We need the upper shell of a toy robot's head, with a flywheel turning inside that children should see. Heights are from the seam with the lower shell.

The flywheel has a radius of 48.5 mm and its top at 19.5, with a 4.5 mm rounded edge. Its 2.3 mm shaft ends at 22.9 and needs a second bearing there: a flanged bush, 4 mm across and 2.5 long, flange 5.5 × 0.5. The rotor's hub ends at 20.2.

The lower shell has a lip of radius 59.25, left open at the screws, the side sockets and the face. Its rim is notched for the side sockets and the face's lower lip, which reach up to 3 mm below the seam. A stop 0.15 mm behind that lip keeps a thumb from pressing the face onto the flywheel. Four 2 × 7 mm screws come up at radius 55 on the diagonals, with their heads seated 1.5 mm below the seam.

Kit pegs plug in at 10 mm pitch, three on top and three on each side, in 7.8 mm bores. The robot needs a face at the front.

A hand presses on top with 30 N, and turning the running toy over loads the bearing. The head must stay within 140 mm across. 60,000 a year.

Clear PC is tough and shows the flywheel. The wall is 1.6 mm, and 32 triangular vents open the top. Core and cavity meet in the vents, so they need no slides; the side sockets, eye seats and tail end do.

The crown sinks into a round well with three sockets in a row, braced by ribs. The bush is pressed into the floor of the middle one, with its flange underneath at 20.5, which leaves 0.3 mm over the rotor's hub.

The front is cut flat at 51 mm from the axis for the face. That leaves 0.9 mm to the flywheel's rim, the tightest place beside it.

Screw bosses stand at radius 55, outside the wheel, each tied to the wall by a web. Their pilots are straight for 6 mm, and the screws reach 5.5 mm in.

CAD program (CadQuery, mm):

```python
"""Dome."""

from math import cos, degrees, radians, sin, tan
import cadquery as cq

DRAFT, FINE_DRAFT = 1, 0.6
LEAD_IN, RIB = 0.3, 1.2
PRESS, SHAFT_PRESS = 0.06, 0.02  # interference on the diameter
HOLE_PITCH, SOCKET_BORE, SOCKET_D = 10, 7.8, 10.2  # holes of the building system
DIAGONALS = (45, 135, 225, 315)
PILOT_D = 1.6
HEAD_R, HEAD_WALL, FACE_Y = 61, 1.6, 51
BAND_H, SHOULDER, SHOULDER_R, CROWN = 5, (55, 21.8), 14, (20, 26.2)
WELL_R, WELL_FLOOR, WELL_RIM, WELL_TOP = 19, 22.6, 27, 28.5
WELL_RIB_X, WELL_RIB, WELL_SOCKET_D = 9, 1.4, 10.4
FRONT_FIN = ((-16, 30.4), (-35, 28.6), (-50.5, 21.2))  # ridge: y, z
FRONT_FIN_W, FRONT_FIN_LEAN, FRONT_FIN_FOOT = (17, 14), 28, 18.5  # half widths at the foot, lean of the flanks
TAIL_FIN = ((16, 30.6), (40, 28), (62, 22))
TAIL_FIN_W, TAIL_FIN_LEAN, TAIL_END = (9.5, 6), 8, ((59.4, 8), (61, 22.5))
FIN_EDGE_R = 1.2
EYE_X, EYE_Z, EYE_SIZE, EYE_D, EYE_DEPTH = 12.4, 10, 10, 8, 0.4
SMILE_W, SMILE_H = 22, 3
NICK_X, NICK_W, NICK_H = 23, 5, 0.8  # two nicks in the face's lower edge
SIDE_SOCKET_X, SIDE_SOCKET_Z = 63, 3.3
BUSH = (4, 2.5)
BUSH_FLANGE = (5.5, 0.5)
BUSH_LOW = WELL_FLOOR - HEAD_WALL - BUSH_FLANGE[1]
SHELL_SCREW_R, SHELL_BOSS_D = 55, 4.1
SHELL_PILOT = (6, 13)  # depth of the straight part and of the whole hole
VENTS = (  # openings of the left half
    ((9.5, 37), (17.5, 17), (10.5, 20.5)),
    ((17.5, -18), (25, -16), (24, -6)), ((21.5, -19.5), (25.5, -18.5), (25.5, -26)),
    ((19, -21), (24, -27.5), (17, -27.5)), ((17, -30), (26.5, -30), (17, -36)),
    ((12.5, 37.5), (20, 34), (16, 30)), ((17, 27.5), (27, 24.5), (20.5, 19.5)),
    ((21.5, 15.5), (33, 14), (24.5, 6.5)), ((25.5, 3.5), (36, 2), (27.5, -4.5)),
    ((28, -8), (36, -10), (29, -16)), ((29.5, -19), (34.5, -20.5), (30, -26.5)),
    ((19.5, 29.5), (23, 32.5), (28.5, 27)), ((24.5, 18), (31, 24), (36, 16)),
    ((28, 6), (37, 13), (39.5, 4.5)), ((30, -6), (39.5, 1), (39, -7.5)),
    ((31.5, -16.5), (38, -11), (35.5, -18)))
PANEL_AT, PANEL_HALF, PANEL_R = (-40, 9.5, 59), 15, (47.3, 56.5)  # azimuths on the left, half angle, radii
RELIEF, TRACK_W, PAD_D = 0.35, 0.6, 1.7
TRACKS = (  # azimuth, radius; a pad at the first point of each
    ((-12, 49.4), (-7, 49.4), (-7, 51), (-2.5, 51)),
    ((-12, 54.4), (-12, 51.6), (-9.5, 51.6), (-9.5, 54.8), (-4, 54.8), (-4, 52.6)),
    ((5, 51), (1, 51), (1, 49.4), (-4.5, 49.4)),
    ((-0.5, 53.6), (5, 53.6), (5, 54.8), (9.5, 54.8)),
    ((12, 53.6), (12, 51.6), (8, 51.6), (8, 49.4), (12.5, 49.4)))
SEAMS_AT, SEAM_W, SEAM_DEPTH = (-25, 25, 60), 0.7, 0.3  # panel lines down the side wall
GIRTH_Z, HALO_R = 13.5, 43.5  # panel lines round the side wall and round the vents
DISH_BAND = -4
WHEEL_TOP = 19.5


def polar(radius, angle):
    return radius * cos(radians(angle)), radius * sin(radians(angle))


def level(z):
    return cq.Workplane("XY", origin=(0, 0, z))


def turned(body, angle):
    return body.rotate((0, 0, 0), (0, 0, 1), angle)


def cones(work, diameter, amount, angle):
    """Discs extruded with draft: they narrow on their way, or widen if the angle is negative."""
    cone = cq.Solid.makeCone(diameter / 2, diameter / 2 - amount * tan(radians(angle)), amount)
    return work.eachpoint(lambda loc: cone.moved(loc), True)


def beyond(plane):
    """A block that fills the space on the side the plane looks to."""
    return cq.Workplane(plane).box(4 * HEAD_R, 4 * HEAD_R, 4 * HEAD_R, centered=(True, True, False))


def lead_in(diameter, z):
    """The cone that chamfers the mouth of a hole which runs up from this level."""
    return cones(level(z), diameter + 2 * LEAD_IN, 1.5 * LEAD_IN, 45)


def face_plane(inset=0.0, lean=DRAFT):
    """The flat face, looking forward; its x is the robot's and its y points up."""
    return cq.Plane(origin=(0, inset - FACE_Y, 0), xDir=(1, 0, 0), normal=(0, -cos(radians(lean)), sin(radians(lean))))


def saucer(inset):
    """The round of the dome, inset from its outside; it runs on below the seam."""
    low, slope = DISH_BAND, tan(radians(DRAFT))
    # The inner edge starts off the axis by the inset, so that the offset puts it on the axis.
    section = cq.Workplane("XZ").polyline([
        (-inset, 2 * low), (HEAD_R - 2 * low * slope, 2 * low), (HEAD_R - BAND_H * slope, BAND_H),
        SHOULDER, CROWN, (-inset, CROWN[1])]).close()
    if inset:
        section = section.offset2D(-inset, "intersection")
    solid = section.revolve(360, (0, 0, 0), (0, 1, 0))
    return solid.edges("%CIRCLE").edges(">>Z[-2]").fillet(SHOULDER_R - inset)


def fin(ridge, widths, lean, foot, inset):
    """A fin with a curved ridge and leaning flanks, inset from its outside."""
    (y0, z0), (ym, zm), (y1, z1) = ridge
    spread = (widths[0] - widths[1]) / (y1 - y0)
    solid = (
        cq.Workplane("YZ")
        .moveTo(y0, z0 - inset)
        .threePointArc((ym, zm - inset), (y1, z1 - inset))
        .lineTo(y1, foot)
        .lineTo(y0, foot)
        .close()
        .extrude(2 * widths[0], both=True)
    )
    for side in (1, -1):
        flank = cq.Plane(origin=(side * (widths[0] - inset), y0, foot), normal=(side, spread, tan(radians(lean))))
        solid = solid.cut(beyond(flank))
    if not inset:
        solid = solid.edges("%ELLIPSE").fillet(FIN_EDGE_R)
    return solid


def dome_body(inset):
    """The dome as a solid, inset from its outside: the round with its face, fins and well."""
    (y0, z0), (y1, z1) = TAIL_END
    end = cq.Plane(origin=(0, y0 - inset, z0), normal=(0, 1, tan(radians(DRAFT))) if inset else (0, z1 - z0, y0 - y1))
    tail = fin(TAIL_FIN, TAIL_FIN_W, TAIL_FIN_LEAN, z0, inset).cut(beyond(end))
    solid = (
        saucer(inset)
        .union(fin(FRONT_FIN, FRONT_FIN_W, FRONT_FIN_LEAN, FRONT_FIN_FOOT, inset))
        .union(tail)
    )
    if not inset:
        solid = solid.union(cones(level(WELL_FLOOR), 2 * (WELL_R + HEAD_WALL), WELL_RIM - WELL_FLOOR, DRAFT))
    return (
        solid
        .cut(cones(level(WELL_FLOOR - inset), 2 * (WELL_R + inset), HOLE_PITCH + inset, -DRAFT))
        .cut(beyond(face_plane(inset)))
    )


def nicks():
    """Two shallow arcs through the face's wall, at the seam."""
    radius = (NICK_W**2 / 4 + NICK_H**2) / (2 * NICK_H)
    return (
        cq.Workplane("XZ", origin=(0, -FACE_Y, 0))
        .pushPoints([(side * NICK_X, NICK_H - radius) for side in (1, -1)])
        .circle(radius)
        .extrude(1.5 * HEAD_WALL, both=True)
    )


def ring_lines():
    """Two panel lines round the head: a step in the side wall, and a groove round the vents that ends at the fins."""
    wall_r = HEAD_R - BAND_H * tan(radians(DRAFT))
    step = wall_r + (GIRTH_Z - BAND_H) * (SHOULDER[0] - wall_r) / (SHOULDER[1] - BAND_H) - SEAM_DEPTH
    top = CROWN[1] + (HALO_R - CROWN[0]) * (SHOULDER[1] - CROWN[1]) / (SHOULDER[0] - CROWN[0])
    tail = level(0).moveTo(0, HEAD_R / 2).rect(2 * TAIL_FIN_W[0], HEAD_R).extrude(WELL_TOP)
    front = level(0).moveTo(0, -HEAD_R / 2).rect(2 * FRONT_FIN_W[1], HEAD_R).extrude(WELL_TOP)
    lines = (
        level(top - SEAM_DEPTH)
        .circle(HALO_R + SEAM_W / 2)
        .circle(HALO_R - SEAM_W / 2)
        .extrude(2 * SEAM_DEPTH)
        .cut(tail)
        .cut(front)
    )
    girth = (
        cq.Workplane("XZ")
        .polyline([(step, GIRTH_Z), (HEAD_R, GIRTH_Z), (HEAD_R, GIRTH_Z + RIB), (step - LEAD_IN / 10, GIRTH_Z + RIB)])
        .close()
        .revolve(360, (0, 0, 0), (0, 1, 0))
        .cut(tail)
    )
    return [lines, girth]


def smile():
    """The lower lip of the face."""
    radius = (SMILE_W**2 / 4 + SMILE_H**2) / (2 * SMILE_H)
    half = (radius**2 - (radius - SMILE_H - 1) ** 2) ** 0.5
    return (
        cq.Workplane(face_plane())
        .moveTo(-half, 1)
        .threePointArc((0, -SMILE_H), (half, 1))
        .close()
        .extrude(-HEAD_WALL)
    )


def sector(a0, a1, r0, r1):
    """A piece of a ring between two azimuths and two radii."""
    middle = (a0 + a1) / 2
    return (
        level(BAND_H)
        .moveTo(*polar(r0, a0))
        .lineTo(*polar(r1, a0))
        .threePointArc(polar(r1, middle), polar(r1, a1))
        .lineTo(*polar(r0, a1))
        .threePointArc(polar(r0, middle), polar(r0, a0))
        .close()
        .extrude(WELL_TOP)
    )


def panel():
    """One framed patch of raised circuit tracks on the shoulder, about +x."""
    (inner, outer), half, turn = PANEL_R, TRACK_W / 2, degrees(TRACK_W / sum(PANEL_R))
    relief = sector(-PANEL_HALF, PANEL_HALF, inner, outer).cut(
        sector(2 * turn - PANEL_HALF, PANEL_HALF - 2 * turn, inner + TRACK_W, outer - TRACK_W))
    for track in TRACKS:
        for (a0, r0), (a1, r1) in zip(track, track[1:]):
            relief = relief.union(sector(min(a0, a1) - turn, max(a0, a1) + turn, min(r0, r1) - half, max(r0, r1) + half))
        pad = level(BAND_H).pushPoints([polar(*track[0][::-1])]).circle(PAD_D / 2).extrude(WELL_TOP)
        relief = relief.union(pad)
    return relief.intersect(saucer(-RELIEF)).cut(saucer(RELIEF))


def make_dome():
    mirrored = lambda angles: [*angles, *(180 - a for a in angles)]
    screws = [polar(SHELL_SCREW_R, a) for a in DIAGONALS]

    # The webs are drawn at their wide upper end and narrow downwards.
    bosses = cones(level(0).pushPoints(screws), SHELL_BOSS_D, WELL_FLOOR, -FINE_DRAFT).combine()
    grow = 2 * WELL_FLOOR * tan(radians(FINE_DRAFT))
    web = (
        cq.Workplane(cq.Plane(origin=(0, 0, WELL_FLOOR), xDir=(1, 0, 0), normal=(0, 0, -1)))
        .moveTo((HEAD_R + SHELL_SCREW_R) / 2, 0)
        .rect(HEAD_R - SHELL_SCREW_R + grow, RIB + grow)
        .extrude(WELL_FLOOR, taper=FINE_DRAFT)
    )
    for angle in DIAGONALS:
        bosses = bosses.union(turned(web, angle))
    bosses = bosses.intersect(saucer(HEAD_WALL / 2))

    seam = (
        level(BAND_H + LEAD_IN)
        .moveTo(HEAD_R, 0)
        .rect(2 * (HEAD_R - PANEL_R[1] - 1), SEAM_W)
        .extrude(GIRTH_Z - BAND_H)
        .cut(saucer(SEAM_DEPTH))
    )

    dome = dome_body(0).cut(beyond(cq.Plane(origin=(0, 0, 0), xDir=(1, 0, 0), normal=(0, 0, -1))))

    # Three sockets on each side take the kit's pegs.
    side_row = [(k * HOLE_PITCH, SIDE_SOCKET_Z) for k in (-1, 0, 1)]
    side = cq.Workplane(cq.Plane(origin=(SIDE_SOCKET_X, 0, 0), xDir=(0, -1, 0), normal=(-1, 0, 0)))
    sockets = cones(side.pushPoints(side_row), SOCKET_D, SIDE_SOCKET_X - SHELL_SCREW_R, -FINE_DRAFT)
    dome = dome.union(sockets).union(turned(sockets, 180))
    dome = dome.cut(dome_body(HEAD_WALL))
    dome = dome.cut(cq.Workplane("YZ").pushPoints(side_row).circle(SOCKET_BORE / 2).extrude(SIDE_SOCKET_X, both=True))

    # Face: lower lip, two nicks and two eye seats.
    dome = dome.union(smile()).cut(nicks())
    eyes = [(-EYE_X, EYE_Z), (EYE_X, EYE_Z)]
    dome = dome.cut(
        cq.Workplane(face_plane())
        .pushPoints(eyes)
        .rect(EYE_SIZE, EYE_SIZE)
        .pushPoints(eyes)
        .circle(EYE_D / 2)
        .extrude(-EYE_DEPTH)
    )

    # Well: three sockets in a row between two ribs, and a cross rib each side.
    rise = WELL_TOP - WELL_FLOOR
    row = [(0, k * HOLE_PITCH) for k in (-1, 0, 1)]
    rib_half = (WELL_R**2 - WELL_RIB_X**2) ** 0.5 + HEAD_WALL / 2
    dome = dome.union(cones(level(WELL_FLOOR).pushPoints(row), WELL_SOCKET_D, rise, FINE_DRAFT))
    dome = dome.cut(cones(level(WELL_FLOOR).pushPoints(row), SOCKET_BORE - PRESS, rise, -FINE_DRAFT))
    dome = dome.union(
        level(WELL_FLOOR)
        .pushPoints([(-WELL_RIB_X, 0), (WELL_RIB_X, 0)])
        .rect(WELL_RIB, 2 * rib_half)
        .extrude(rise, taper=FINE_DRAFT)
    )
    middle = (WELL_RIB_X + WELL_R + HEAD_WALL / 2) / 2
    dome = dome.union(
        level(WELL_FLOOR)
        .pushPoints([(-middle, 0), (middle, 0)])
        .rect(2 * (middle - WELL_RIB_X), WELL_RIB)
        .extrude(WELL_RIM - WELL_FLOOR, taper=FINE_DRAFT)
    )

    # Seat of the shaft's bush, in the floor of the middle socket
    dome = dome.union(level(WELL_FLOOR).circle((SOCKET_BORE + RIB) / 2).extrude(BUSH_LOW + BUSH[1] - WELL_FLOOR))
    dome = dome.cut(level(BUSH_LOW).circle((BUSH[0] - SHAFT_PRESS) / 2).extrude(BUSH[1]))
    dome = dome.cut(lead_in(BUSH[0] - SHAFT_PRESS, WELL_FLOOR - HEAD_WALL))

    # Screw bosses, vents, panel lines and reliefs.
    dome = dome.union(bosses)
    dome = dome.cut(level(0).pushPoints(screws).circle(PILOT_D / 2).extrude(SHELL_PILOT[0]))
    dome = dome.cut(cones(level(SHELL_PILOT[0]).pushPoints(screws), PILOT_D, SHELL_PILOT[1] - SHELL_PILOT[0], DRAFT))
    vents = level(WHEEL_TOP)
    for vent in VENTS:
        for hand in (1, -1):
            vents = vents.polyline([(hand * x, y) for x, y in vent]).close()
    dome = dome.cut(vents.extrude(WELL_TOP - WHEEL_TOP))
    for angle in mirrored(SEAMS_AT):
        dome = dome.cut(turned(seam, angle))
    for line in ring_lines():
        dome = dome.cut(line)
    relief = panel()
    for angle in mirrored(PANEL_AT):
        dome = dome.union(turned(relief, angle), clean=False)
    return dome


result = make_dome()
```
